Above a robot's console recess, the electronics' warm air must get out, and the box behind must be closed at front and top. One piece should do all three. Quantity: 2 a year.

Datum: deck top; x from the robot's middle, f forward from its axle.
- Corner pieces on both sides have front faces on f = 202.6, with M3 threads at x = ±164, 132 and 194 mm up.
- Their top edges, 202 mm up, run from (±170, 202.6) to (±229, 132.2) and back to f = 104. Cover them. Across the front and for the first 4 mm of the slope they are cut 2.5 mm lower, as room for a bend.
- The recess's ceiling has its upper face 127 mm up and its front edge at f = 200.
- The robot's outer shell hangs over the top, with its edge 207 mm up.
- Visitors face it: no view of the inside through the air gap, and no raw edge for fingers.

One folded sheet serves: a face, a lid bent back from its top, and a lip bent in at the bottom. I use 2 mm 5052, laser-cut and bent, which needs no tooling for two pieces.

The face is 342 mm wide and lies on the corner pieces, held by four M3 screws. The lid rests on their tops and spreads to ±229 mm at the back. Its upper side is 204 mm up, 3 mm under the shell.

Between x = ±145 the face stops 21 mm higher than at its ends. There a 286 mm lip slopes back and down, to 3 mm above the ceiling. Air leaves through that long gap, and the slope hides the inside. Two millimetres of relief at each end let the lip bend freely.

The edges of face, lid and lip are broken before the powder coat, since fingers find them.

The model, in build123d:

```python
"""Brow. The plate over the recess: its top folds back as the console's lid, and its lip in, as the air outlet.

The deck top lies at z = 375, and f is -y.
"""

import math
from build123d import *

def sin(degrees):
    return math.sin(math.radians(degrees))


def cos(degrees):
    return math.cos(math.radians(degrees))


def tan(degrees):
    return math.tan(math.radians(degrees))


def at(point, way):
    """A place whose z axis points that way: for a screw, from the work to its head."""
    return Plane(point, z_dir=way).location


def both(*points):
    """The points, and their mirror images on the right side."""
    return [(side * x, *rest) for side in (1, -1) for x, *rest in points]


FRONT = (0, -1, 0)
HANGING = (Align.CENTER, Align.CENTER, Align.MAX)
CLEAR = {3: 3.4, 4: 4.5, 5: 5.5, 6: 6.6, 8: 9, 10: 10.5}
SKIN, STIFF = 2, 3  # sheet for covers, and for brackets
BEND_R = {SKIN: 2, STIFF: 4}
HALF_WIDTH = 231
COVER_X = HALF_WIDTH - SKIN
BAND_STEP = 20
BAND_R = COVER_X / sin(3 * BAND_STEP)
BAND = [(BAND_R * sin(k * BAND_STEP), -BAND_R * cos(k * BAND_STEP)) for k in range(-3, 4)]
CONSOLE_TOP = 579
CHEEK_X = 158
CHEEK_END_Y = -104
CHEEK_Y = BAND[5][1]
CHEEK = [(CHEEK_X, CHEEK_Y), BAND[5], BAND[6], (COVER_X, CHEEK_END_Y)]
BROW_X, BROW_Z, BROW_SCREWS, LOUVRE_X, LOUVRE_Z, LOUVRE_TIP = 171, 502, both((164, 507), (164, 569)), 143, 523, (12, 505)


def beside(points, gap):
    """The open polyline that runs gap to the left of this one."""
    line = [Vector(p) for p in points]
    sides = [Vector(a.Y - b.Y, b.X - a.X).normalized() for a, b in zip(line, line[1:])]
    return [tuple(p + (m + n) * (gap / (1 + m.dot(n))))[:2] for p, m, n in zip(line, sides[:1] + sides, sides + sides[-1:])]


def nearest(sketch, point):
    return sketch.vertices().sort_by_distance((*point, 0))[0]


def folded(points, thick):
    """Section of a bent sheet that lies to the left of the polyline."""
    other = beside(points, thick)
    with BuildSketch() as section:
        Polygon(*points, *other[::-1], align=None)
        for a, b, c, d in zip(points, points[1:], points[2:], other[1:]):
            outer, inner = (b, d) if (Vector(b) - Vector(a)).cross(Vector(c) - Vector(b)).Z > 0 else (d, b)
            fillet(nearest(section, outer), BEND_R[thick] + thick)
            fillet(nearest(section, inner), BEND_R[thick])
    return section.sketch


def drilled(places, d, depth):
    with Locations(*places):
        Cylinder(d / 2, depth, align=HANGING, mode=Mode.SUBTRACT)


face, lid = CHEEK_Y - SKIN, CHEEK_Y + 3 * SKIN
wing = [(BAND[5][0] + (lid - CHEEK_Y) / tan(2.5 * BAND_STEP), lid), *CHEEK[2:]]
with BuildPart() as brow:
    with BuildSketch(Plane.YZ):
        add(folded([(CHEEK_END_Y, CONSOLE_TOP), (face, CONSOLE_TOP), (face, BROW_Z)], SKIN))
    extrude(amount=BROW_X, both=True)
    with BuildSketch(Plane.XY.offset(CONSOLE_TOP - SKIN)):
        Polygon(*wing, *[(-x, y) for x, y in wing[::-1]], align=None)
    extrude(amount=SKIN)
    with Locations((0, face, LOUVRE_Z + 3)):
        Box(2 * (LOUVRE_X + SKIN), 10, 30, align=HANGING, mode=Mode.SUBTRACT)
    with BuildSketch(Plane.YZ):
        add(folded([(face, LOUVRE_Z + 6), (face, LOUVRE_Z), (face + LOUVRE_TIP[0], LOUVRE_TIP[1])], SKIN))
    extrude(amount=LOUVRE_X, both=True)
    drilled([at((x, face, z), FRONT) for x, z in BROW_SCREWS], CLEAR[3], SKIN)

result = brow.part
```
